Design the arm that carries one motor of a 3.5-inch camera quadcopter. Arms break in crashes, so one kind must serve all four corners and come off with one screw.

Measured along the arm from its M3 clamp screw:

- It is clamped between two flat plates 3 mm apart, which reach about 5 mm outboard of the screw.
- Inboard, a fixed socket 6.1 mm wide stops it swinging. The socket's mouth is at -5.5 mm and its end at -10.7 mm, with 1.2 mm corner radii.
- The rotor axis is at +56.5 mm. Motors are up to 23 mm across and use four M2 screws on circles from 9 to 12 mm. The shaft clip needs a 5 mm hole.
- Thrust is 4.5 N upward, bending the arm no more than 0.3 mm.
- A crash may push 50 N sideways at the motor, or strike the arm's end.
- 2,000 a year, as light as possible.

Stiffness for little mass points to T700 carbon sheet, and the 3 mm gap sets its thickness. At 60 GPa, thrust over 51.5 mm of free length bends an 8.2 mm wide shank about 0.2 mm. Routing suits 2,000 flat pieces a year without tooling.

The outline is symmetrical about its axis, so one arm fits left, right, front and rear. The root is 9.2 mm wide round a 3.1 mm hole, close on the screw to limit play. Behind it a 6 mm tongue enters the socket with 0.05 mm a side. A 50 N side knock loads the tongue with about 300 N, or some 80 MPa in bending at its neck.

At the motor, four radial slots cover the 9 to 12 mm circles round the 5 mm bore; only 0.9 mm is left between bore and slot. The lobed pad is about 17 mm across, and its nose reaches 13.5 mm past the axis, 2 mm beyond the largest motor, so an obstacle at the arm's end meets it before the motor.

The model, in build123d:

```python
"""Arm."""

from build123d import *

ARM_T = 3.0
M2_CLEAR = 2.2
ARM_REACH = 56.5                       # to the rotor axis
ROOT_W, NECK_W, TAPER_START = 9.2, 8.2, 5.0
ROOT_HOLE = 3.1                        # close on the M3 screw
TONGUE_W, TONGUE_END, TONGUE_START, SHOULDER, TONGUE_R = 6.0, -10.5, -4.5, -2.5, 1.2   # the root's tongue
MOTOR_BORE = 5.0                       # clears the rotor's shaft clip
MOTOR_PCD = (9.0, 12.0)                # M2 bolt circles of 13xx to 18xx motors
MOTOR_SLOT_ANGLE = 45.0
PAD = [(-10, NECK_W / 2, 8), (-4.7, 9.5, 4), (0, 7, 2), (4.7, 9.5, 4.5), (13.5, 2, 1.5)]   # four lobes and a bumper, about the rotor axis
LEAD_IN = 0.3


def rounded(corners):
    """A face from corners (x, y, radius)."""
    with BuildSketch(mode=Mode.PRIVATE) as sketch:
        with BuildLine():
            FilletPolyline([c[:2] for c in corners], radius=[c[2] for c in corners], close=True)
        make_face()
    face = sketch.face()
    return face if face.normal_at().Z > 0 else -face


ARM_SIDE = [(TONGUE_END, TONGUE_W / 2, TONGUE_R), (TONGUE_START, TONGUE_W / 2, 2), (SHOULDER, ROOT_W / 2, 2), (TAPER_START, ROOT_W / 2, 100),
            *[(ARM_REACH + x, y, r) for x, y, r in PAD]]
ARM_OUTLINE = ARM_SIDE + [(x, -y, r) for x, y, r in reversed(ARM_SIDE)]

with BuildPart() as arm:
    with BuildSketch():
        add(rounded(ARM_OUTLINE))
        with Locations((ARM_REACH, 0)):
            Circle(MOTOR_BORE / 2, mode=Mode.SUBTRACT)
            with PolarLocations(sum(MOTOR_PCD) / 4, 4, start_angle=MOTOR_SLOT_ANGLE):
                SlotCenterToCenter((MOTOR_PCD[1] - MOTOR_PCD[0]) / 2, M2_CLEAR, mode=Mode.SUBTRACT)
    extrude(amount=ARM_T)
    with Locations((0, 0, ARM_T)):
        CounterSinkHole(ROOT_HOLE / 2, ROOT_HOLE / 2 + LEAD_IN, counter_sink_angle=90)

result = arm.part
```
